Inside a drone's nose, a 15 g camera unit rides on four rubber dampers so that rotor shake doesn't reach the picture. Something must join the two. Take the camera's tilt axis and the craft's centre line as datum. The dampers stand 1.5 mm behind the axis, 15 mm to either side, and 16 mm behind it, 16.5 mm to either side. Each has a neck 4.2 mm across and 1.2 mm long, whose lower end is 21.6 mm above the axis. The camera's yoke has three posts that end at the same height and take 1.7 mm screws: 24.8 mm back at 11.7 mm left and right, and 11.6 mm back at 8.2 mm right. Its servo lies loose in a cradle, 11 to 25 mm back and from 5.4 mm right to 9.6 mm left, with its top 5 mm above the axis, and must not lift. The front light's two 0.6 mm wires rise through the dampers' upper level close to the centre line, 1 to 3 mm behind the axis. We build 50,000 a year.

Dampers and posts meet at one height, so a flat plate can join them. The necks fix its thickness at 1.2 mm and its four holes at 4.2 mm; the dampers are pulled through and need no fasteners. Three 1.9 mm holes take the yoke's screws.

The loose servo could have had a clamp of its own. Instead, a foot grows 15.2 mm down from the plate and presses on the servo's top through a rubber pad, so the same three screws can hold it. The foot is a cross of two ribs, 7 and 6 mm long and 1 mm thick at the tip. A single rib of that height would bend sideways too easily. The ribs thicken toward the plate, so they draw from the mould.

A 16.6 mm foot without a pad would only touch the servo and not press on it. If posts, servo and foot were each 0.1 mm out, the servo could lift by 0.3 mm. A foot 0.3 mm longer would close that gap, but could also bend the plate by 0.6 mm over the 24 mm between two posts. As the screws clamp the plate there, that strains it by at least 12 × 1.2 × 0.6 / 24² = 1.5%, too much for ABS to bear for years. So the foot ends 1.4 mm above the servo, and a self-adhesive pad of soft rubber (40 Shore A), 4 mm square and 2 mm thick, is stuck on the servo under the foot's middle. The pad is then squeezed by 0.6 mm, or by 0.3 to 0.9 mm with the same errors, so it always presses on the servo, and, being so small, it gives way more readily than the plate.

ABS is stiff enough for 15 g, and a moulding gives plate and foot in one shot. The corners are rounded generously, and a notch at the front and a window beside the foot take out material. The notch also lets the light's wires through, so it must stay open.

The model, in CadQuery:

```python
"""Damper plate, placed as in the craft: x to the left, y to the rear, z up. The camera's tilt axis runs along x through TILT_AT; YOKE_POSTS and SERVO_AT count from it, DAMPERS from the origin."""

import math
import cadquery as cq

WALL = 1.2
RIB = 1
DRAFT = 0.7
CLEAR = 1.9
TILT_AT = (0, -56.5, 20.4)
MODULE = 0.5
GEAR_TEETH = 30
PINION_TEETH = 28
MESH = MODULE * (GEAR_TEETH + PINION_TEETH) / 2
MESH_RISE = 7
SERVO_AT = (MESH * math.cos(math.radians(MESH_RISE)), MESH * math.sin(math.radians(MESH_RISE)))
SERVO_SIZE = (14, 6.4)
YOKE_POSTS = [(11.7, 24.8), (-11.7, 24.8), (-8.2, 11.6)]
DAMPERS = [(15, -55), (16.5, -40.5)]
DAMPER_NECK = 4.2
DAMPER_PLATE_Z = 42
SERVO_PAD, PAD_SQUEEZE = 2, 0.6  # thickness of the soft pad stuck on the servo, and how far the foot squeezes it


def taper(height, draft=DRAFT):
    return abs(height) * math.tan(math.radians(draft))


def rib(x0, x1, y0, y1, z0, z1):
    """A block that has these sizes at its tip z0 and thickens toward its root z1."""
    grow = 2 * taper(z1 - z0)
    return (
        cq.Workplane("XY", origin=((x0 + x1) / 2, (y0 + y1) / 2, z0))
        .rect(x1 - x0, y1 - y0)
        .workplane(offset=z1 - z0)
        .rect(x1 - x0 + grow, y1 - y0 + grow)
        .loft(ruled=True)
    )


def web_x(x0, x1, y, tip, root, thick=RIB):
    """A rib that runs along x."""
    return rib(x0, x1, y - thick / 2, y + thick / 2, tip, root)


def web_y(x, y0, y1, tip, root, thick=RIB):
    return rib(x - thick / 2, x + thick / 2, y0, y1, tip, root)


def whole(half):
    """A plan's left half and its mirror image."""
    return half + [(-x, y) for x, y in reversed(half)]


def pair(x, y):
    return [(x, y), (-x, y)]


def yoke_posts():
    return [(x, y + TILT_AT[1]) for x, y in YOKE_POSTS]


def window(x0, x1, y0, y1, r):
    return (
        cq.Workplane("XY", origin=((x0 + x1) / 2, (y0 + y1) / 2, DAMPER_PLATE_Z - 1))
        .rect(x1 - x0, y1 - y0)
        .extrude(3)
        .edges("|Z")
        .fillet(r)
    )


servo_top, y = TILT_AT[2] + SERVO_AT[1] + SERVO_SIZE[1] / 2, TILT_AT[1] + SERVO_AT[0] + 3.5
foot_tip = servo_top + SERVO_PAD - PAD_SQUEEZE

plate = (
    cq.Workplane("XY", origin=(0, 0, DAMPER_PLATE_Z))
    .polyline(whole([(18.6, -58.6), (20.2, -38), (14.5, -29)]))
    .close()
    .extrude(WALL)
    .edges("|Z and >Y")
    .fillet(2.5)
    .edges("|Z and (<Y or <X or >X)")
    .fillet(3.4)
)

# foot that holds the servo down through the pad
foot = web_x(-1, 6, y, foot_tip, DAMPER_PLATE_Z).union(web_y(2.5, y - 3, y + 3, foot_tip, DAMPER_PLATE_Z))

result = (
    plate.faces(">Z")
    .workplane(origin=(0, 0, 0))
    .pushPoints([p for x, v in DAMPERS for p in pair(x, v)])
    .hole(DAMPER_NECK)
    .pushPoints(yoke_posts())
    .hole(CLEAR)
    .cut(window(-10.5, 10.5, -62, -48.5, 2))
    .cut(window(-10.5, -3.5, -41.5, -34.5, 2))
    .union(foot)
)
```
